- Return springs for three push keys on a toy robot's chest; the part also passes each press on to a switch.
- Datum: the key board's front face, z = 0, z toward the keys; places are (x, y).
- Switches: 1.5 mm high, at (0, 17.7), (20, −11.8) and (−20, −11.8).
- Keys: above each switch a 6 mm stem ends at z = 4.7 and moves down 1.4 mm. Then the key's own feet, 13.7 mm or more from its middle, meet the board.
- Chest: a boss 5.5 mm in diameter stands on the board at (0, −2.6). The chest's inner face is at z = 6.5.
- Feel: about 2 N, with a clear return.
- Grease-free, indoors, used by children.
- 30,000 a year.

Three separate springs would have to be placed one by one. One silicone moulding does the work of all three and is laid in at once.

Each key gets a dome 5 mm high. The stem ends at 4.7 mm, so the key is pressed up by 0.3 mm and doesn't rattle. The sloping wall is 0.7 to 0.8 mm thick and is what buckles; the 2 N is still to be tested on samples.

A plunger 3 mm across hangs inside each dome, 0.7 mm above the switch when free and about 0.4 mm once the key rests on it. The switch closes early in the 1.4 mm stroke, and the rubber takes up the rest.

Strips 1 mm thick and 5 mm wide join the domes to a ring round the boss, which locates the mat. The dome's foot ends 8 mm from its middle, well inside the key's feet.

A foot that lies flat on the board all round leaves the air in the dome no way out. The air stiffens the press, and once squeezed out under the foot it leaves a suction that holds the key back, where the brief asks for a clear return. So each foot has two grooves across its underside, 2 mm wide and 0.3 mm deep, that run from the dome's inside to the open. They lie askew, at the same angle under all three domes, and so keep clear of every strip.

The model, in build123d:

```python
"""Key mat. Three domes that lift the keys and press the switches. Origin on the key board, z toward the keys."""

from build123d import *

BOSS_D = 5.5
KEYS = [(0, 17.7), (20, -11.8), (-20, -11.8)]
KEY_SCREWS = [(0, -2.6), (23, 13), (-23, 13), (0, -26.5)]
MAT_THICK, DOME_D, DOME_HIGH, SWITCH_HIGH = 1.0, 13.0, 5.0, 1.5
VENT_WIDE, VENT_DEEP, VENT_TURN = 2.0, 0.3, 57  # air grooves under each dome's foot; at this angle they miss all three strips


def outline(points, radius=0.0, more=0.0):
    """A polygon; a third number on a point rounds that corner, radius rounds all; more offsets it."""
    with BuildSketch() as sketch:
        Polygon(*(p[:2] for p in points), align=None)
        for p in points:
            if len(p) > 2 or radius:
                fillet(sketch.vertices().sort_by_distance((*p[:2], 0))[0], p[2] if len(p) > 2 else radius)
        if more:
            offset(amount=more)
    face = sketch.face()
    return face if face.normal_at().Z > 0 else -face


def turned(profile):
    """A profile of (radius, z) or (radius, z, corner radius), revolved about z."""
    with BuildPart() as part:
        revolve(Plane.XZ * outline(profile), Axis.Z)
    return part.solid()


r, middle = DOME_D / 2, KEY_SCREWS[0]
dome = [(0, SWITCH_HIGH + 0.7), (1.5, SWITCH_HIGH + 0.7), (1.7, 3.4), (2.6, 3.4), (r - 1.1, MAT_THICK + 0.7), (r - 1.1, 0), (r + 1.5, 0),
        (r + 1.5, MAT_THICK), (r, MAT_THICK), (r - 0.2, MAT_THICK + 1), (3.2, 4), (3.2, DOME_HIGH), (0, DOME_HIGH)]
with BuildPart() as part:
    with BuildSketch():
        for key in KEYS:
            SlotCenterPoint(center=((key[0] + middle[0]) / 2, (key[1] + middle[1]) / 2), point=key, height=5)
        with Locations(middle):
            Circle(BOSS_D / 2 + 2)
            Circle(BOSS_D / 2 + 0.05, mode=Mode.SUBTRACT)
        with Locations(*KEYS):
            Circle(r, mode=Mode.SUBTRACT)
    extrude(amount=MAT_THICK)
    add([Pos(*key) * turned(dome) for key in KEYS])
    with Locations(*KEYS):  # one cut across a foot makes both its grooves
        Box(2 * r + 4, VENT_WIDE, 2 * VENT_DEEP, rotation=(0, 0, VENT_TURN), mode=Mode.SUBTRACT)

result = part.part
```
